Each propeller of a drone has two hinged blades, held between a lower hub and an upper plate. The plate is to be designed.
- It lies on the hub's boss, 16 mm across, round an 8 mm shaft, which is plain in the hub and threaded M8 from the top of the boss. An M8 nut, 13 mm over flats, presses it down.
- The blades' pivots are 23.5 mm to each side of the shaft. At each, a steel bush, 5 mm across and as high as the boss, is clamped by an M3 screw from above.
- Each blade pulls outward with about 440 N at 6,500 rpm; the plate takes half of it.
- For packing, the blades swing 110° to either side. Their twisted part, thicker than the gap, begins 6.5 mm from the pivot.
- It must run true on the shaft, as imbalance shakes the camera.
- 800 a year.

The blades' pull sets the load path: from each pivot to the other, past the shaft. A flat plate in 7075, 2.5 mm thick, carries it straight, and milling gives the holes their positions.

The ends have a radius of 5.5 mm about the pivots, inside the 6.5 mm where the blades thicken, so these can swing. Straight edges widen from there to a radius of 9 mm round the shaft, which covers the boss.

The shaft's hole is 8.03 mm, and the pivot holes are 3.2 mm. The shaft alone doesn't centre the plate, which sits on the thread: its crests may be 0.24 mm under 8 mm, so the plate could lie nearly 0.14 mm off centre. With its 4.4 g that is 0.6 g mm, or about 0.3 N at 6,500 rpm. Hub and plate are therefore put on a plain 8 mm pin while the pivots' screws are tightened. The pin centres them on each other, and the hub then centres both on the plain part of the shaft.

A window on each side lightens the plate. Beside it two strips of about 3.7 mm remain, so the stress is 220 / (2 × 3.7 × 2.5) = 12 MPa. Across a pivot hole it is 220 / (7.8 × 2.5) = 11 MPa. Both are low for 7075, which leaves room for fatigue.

CAD program (FreeCAD, mm):

```python
"""Hub plate."""

import math
import FreeCAD as App
import Part
from FreeCAD import Vector

RUN = 0.03
SHAFT_D = 8
HUB_T = 2.5
HUB_R = 9
HUB_END_R = 5.5
BLADE_PIVOT = 23.5
HUB_WINDOW = [(9.5, 3.7), (17, 2.8)]


def closed_y(half):
    """The whole outline from its half at +y."""
    return [*half, *[(x, -y) for x, y in half[::-1] if y]][::-1]


def window(points, radius):
    corners = [Vector(x, y, 0) for x, y in points]
    face = Part.Face(Part.makePolygon(corners + corners[:1]))
    solid = face.extrude(Vector(0, 0, HUB_T))
    upright = [e for e in solid.Edges if e.BoundBox.ZLength > HUB_T / 2]
    return solid.makeFillet(radius, upright)


def hub_plan():
    slope = (HUB_R - HUB_END_R) / BLADE_PIVOT
    (mx, my), (ex, ey) = [(x + r * slope, r * math.sqrt(1 - slope ** 2)) for x, r in ((0, HUB_R), (BLADE_PIVOT, HUB_END_R))]
    tip = BLADE_PIVOT + HUB_END_R
    edges = [
        Part.Arc(Vector(ex, -ey, 0), Vector(tip, 0, 0), Vector(ex, ey, 0)),
        Part.LineSegment(Vector(ex, ey, 0), Vector(mx, my, 0)),
        Part.Arc(Vector(mx, my, 0), Vector(0, HUB_R, 0), Vector(-mx, my, 0)),
        Part.LineSegment(Vector(-mx, my, 0), Vector(-ex, ey, 0)),
        Part.Arc(Vector(-ex, ey, 0), Vector(-tip, 0, 0), Vector(-ex, -ey, 0)),
        Part.LineSegment(Vector(-ex, -ey, 0), Vector(-mx, -my, 0)),
        Part.Arc(Vector(-mx, -my, 0), Vector(0, -HUB_R, 0), Vector(mx, -my, 0)),
        Part.LineSegment(Vector(mx, -my, 0), Vector(ex, -ey, 0)),
    ]
    return Part.Face(Part.Wire([e.toShape() for e in edges]))


hub = hub_plan().extrude(Vector(0, 0, HUB_T))

cuts = [Part.makeCylinder((SHAFT_D + RUN) / 2, HUB_T)]
for side in (1, -1):
    cuts.append(Part.makeCylinder(1.6, HUB_T, Vector(side * BLADE_PIVOT, 0, 0)))
    cuts.append(window(closed_y([(side * x, y) for x, y in HUB_WINDOW]), 1.6))

result = hub.cut(cuts)
Part.show(result)
```
